- Pushes a follower roller down by 19 mm in half a turn, against springs, and holds it there.
- Shaft: 31.75 diameter, with a 1/4 in keyway 3.5 deep.
- Datum along the shaft: its middle. The follower, 52 diameter and 24 wide, runs from 521 to 545. The arm that carries it begins at 546.
- Raised, the follower's top is 40.5 below the shaft's centre; lowered, 59.5.
- The cam must not creep along the shaft.
- Load: 3.4 kN from the follower, all the time it is down.
- Speed: 90 degrees a second. A motor brake holds the shaft.
- 48 a year.

Radii of 40.5 and 59.5, half a turn apart, are those of a 100 mm disc bored 9.5 off centre. An eccentric is the cheapest cam to make: it is turned round and has no profile to mill. It also has a dead centre at each end, where the follower's push goes through the shaft and asks no torque of the brake.

It is 40 wide, from 504 to 544, and so clears the arm by 2 mm. The follower uses the outer part. An M8 set screw goes in 8 mm from the inner face, where the follower never rolls. It enters from the thin side, opposite the key, and needs only 25 mm of thread there.

A contact about 20 long under 3.4 kN gives some 600 MPa. Soft C45 would wear, so the track is hardened and ground. The keyway is broached through the thick side, which leaves 40 mm of metal above it.

CAD program (build123d, mm):

```python
"""Lift cam. z counts from its inner face, 504 from the shaft's middle, outward to the arm; the thick side lies toward +x."""

from build123d import *

CAM_KEY = (6.35, 6.35, 3.5)
ROUND_D = 31.75
CAM_D = 100
CAM_W = 40
THROW = 9.5
CAM_SCREW = 8
CAM_BORE = 31.78
X = Vector(1, 0, 0)
Z = Vector(0, 0, 1)
ON_FACE = (Align.CENTER, Align.CENTER, Align.MIN)
CUT = Mode.SUBTRACT


def at(origin, z=Z, x=None):
    """A place whose z points the given way; its x points up where it can."""
    z = Vector(z)
    return Location(Plane(origin, x or (X if abs(z.Z) > 0.9 else Z), z))


def holes(d, depth, places):
    """Holes that go in against each place's z."""
    with BuildPart() as tool:
        Cylinder(d / 2, depth, align=(Align.CENTER, Align.CENTER, Align.MAX))
    return [p * tool.part for p in places]


def keyway_top(shaft_d, key):
    return shaft_d / 2 + key[1] - key[2] + 0.3


def hub_keyway(shaft_d, key):
    with BuildPart() as way:
        Box(keyway_top(shaft_d, key), key[0], 600, align=(Align.MIN, Align.CENTER, Align.CENTER))
    return way.part


with BuildPart() as cam:
    with Locations((THROW, 0)):
        Cylinder(CAM_D / 2, CAM_W, align=ON_FACE)
    chamfer(cam.edges().filter_by(GeomType.CIRCLE), 1)
    Hole(CAM_BORE / 2)
    add(hub_keyway(ROUND_D, CAM_KEY), mode=CUT)
    add(holes(8, CAM_D / 2 - THROW, [at((THROW - CAM_D / 2, 0, CAM_SCREW), -X)]), mode=CUT)

result = cam.part
```
